Ninety-six nozzles plug into the underside of a pipetting head. We need one plate to hold them all there, removable from below so that a single nozzle can be changed.

Datum: centre of the block's underside.

- Nozzles: 12 x 8 grid at 9 mm pitch. Each has a flange 7.5 mm wide and 1 mm thick against the block, and a 5.8 mm body below it.
- Block: M2.5 threads at x = -36, 0 and 36, y = ±18.
- Four sliding pins, 4 mm in diameter, pass at x = ±45, y = ±18. The block guides them; this plate must not.
- A stripper, 112 x 78 mm, returns against the plate's underside, 5 mm below the block. Nothing may stand proud there.

Tips leave in groups of 16, a column of eight from each side, outermost first, and pull their nozzles down with 160 N in all. The plate is wiped with ethanol. Quantity: 300 a year.

The stripper's rest position makes the plate 5 mm thick, and I give it the stripper's 112 x 78 mm outline. It is milled from 6061-T6 and anodised.

Each nozzle gets a 6 mm hole with a recess 7.7 mm wide and 1 mm deep on top. The flange lies flush in it on a ledge, so the plate still meets the block flat. The 0.1 mm around the body lets the block alone set the nozzle's position. Between neighbouring recesses 1.3 mm of metal remains.

The screws sit midway between four nozzles. Their heads are sunk 3 mm from below, out of the stripper's way, with 2 mm of plate under them. The outermost tips load the end screws most: 80 N x 49.5 / 36 = 110 N on each end pair, or 55 N a screw. The middle pair carries more when the last two columns leave, at x = ±4.5: 160 N x (36 - 4.5) / 36 = 140 N, or 70 N a screw. An M2.5 screw holds over ten times that.

The pins pass through 4.5 mm holes and touch nothing. Between each hole and the four recesses around it only 0.26 mm of metal remains, 1 mm high. This wall holds nothing, but the recesses there need a light last cut.

The model, in FreeCAD:

```python
"""Nozzle plate. z = 0 is its underside; the block's underside, the datum, is at z = 5."""

import FreeCAD as App
import Part
from FreeCAD import Vector

UP = Vector(0, 0, 1)
DOWN = Vector(0, 0, -1)
SIDES = (-1, 1)
CLEARANCE = {2.5: 2.7, 3: 3.4, 4: 4.5, 5: 5.5, 6: 6.6}
COUNTERBORE = {2.5: 5, 3: 6.5, 4: 8, 5: 10, 6: 11}


def pairs(x, *others):
    return [(side * x, other) for side in SIDES for other in others]


def corners(x, y):
    return pairs(x, -y, y)


def sink(d):
    return d + 0.5


PITCH, COLUMNS, ROWS = 9, 12, 8  # wells 96
GRID = [((i - (COLUMNS - 1) / 2) * PITCH, (j - (ROWS - 1) / 2) * PITCH) for j in range(ROWS) for i in range(COLUMNS)]
STRIPPER = (112, 78, 2)
NOZZLE_PLATE_T = 5
NOZZLE_HOLE = 6
NOZZLE_RECESS = 7.7
NOZZLE_FLANGE_T = 1
NOZZLE_SCREWS = [(x, y) for x in (-36, 0, 36) for y in (-18, 18)]
PINS = corners(45, 18)


def level(z, spots):
    return [Vector(x, y, z) for x, y in spots]


def slab(size, height):
    """A rounded rectangle (length, width, radius), extruded from z = 0."""
    length, width, radius = size
    box = Part.makeBox(length, width, height, Vector(-length / 2, -width / 2, 0))
    upright = [e for e in box.Edges if e.BoundBox.ZLength > height / 2]
    return box.makeFillet(radius, upright)


def drilled(shape, way, points, d, depth):
    """Holes into a face that looks along way."""
    return shape.cut([Part.makeCylinder(d / 2, depth, point, way * -1) for point in points])


def counterbored(shape, way, points, d, depth):
    shape = drilled(shape, way, points, CLEARANCE[d], depth)
    return drilled(shape, way, points, COUNTERBORE[d], sink(d))


plate = slab(STRIPPER, NOZZLE_PLATE_T)
plate = counterbored(plate, DOWN, level(0, NOZZLE_SCREWS), 2.5, NOZZLE_PLATE_T)
plate = drilled(plate, DOWN, level(0, PINS), CLEARANCE[4], NOZZLE_PLATE_T)
plate = drilled(plate, DOWN, level(0, GRID), NOZZLE_HOLE, NOZZLE_PLATE_T)
plate = drilled(plate, UP, level(NOZZLE_PLATE_T, GRID), NOZZLE_RECESS, NOZZLE_FLANGE_T)

result = plate
Part.show(result)
```
